A hoist frame consists of two 10 mm steel plates with a chain between them. Spacers hold the plates apart.

- Distance between the plates: 40, the same at all four places.
- An M8 countersunk screw comes through one plate, passes the spacer and threads into the other. It clamps with about 15 kN.
- At three places the spacer passes through 17 mm holes in chain rails, which it should not touch.
- At the fourth a slack chain may lie on it.
- Inside a housing, some grease and dust.
- 160 a year.

The screw's clamping force decides the section. A sleeve of 16 outside and 8.5 inside, with 0.5 chamfers, stands on about 106 mm² at each end. That gives 15 000 / 106 = 142 MPa, safe for S235.

More diameter isn't available: 16 leaves 0.5 all round in the rails' holes. The bore lets the M8 screw pass freely.

The sleeve is turned from bar, and its length of 40 matters most, because four equal sleeves keep the plates parallel. The plain round outside gives a slack chain nothing to catch on. Zinc plating protects it.

The part in FreeCAD (millimetres):

```python
"""Frame stay."""

import FreeCAD as App
import Part
from FreeCAD import Vector

FRAME_GAP = 40
STAY_D, STAY_BORE = 16, 8.5


def turned(*profile):
    """Half section (radius, z) to revolve about z."""
    points = [Vector(r, 0, z) for r, z in profile]
    return Part.Face(Part.makePolygon(points + points[:1]))


def bush_profile(od, bore, z0, z1, edge):
    r, b = od / 2, bore / 2
    return [(b + edge, z0), (r - edge, z0), (r, z0 + edge), (r, z1 - edge), (r - edge, z1), (b + edge, z1), (b, z1 - edge), (b, z0 + edge)]


half = turned(*bush_profile(STAY_D, STAY_BORE, -FRAME_GAP / 2, FRAME_GAP / 2, 0.5))
stay = half.revolve(Vector(0, 0, 0), Vector(0, 0, 1), 360)

result = stay
Part.show(result)
```
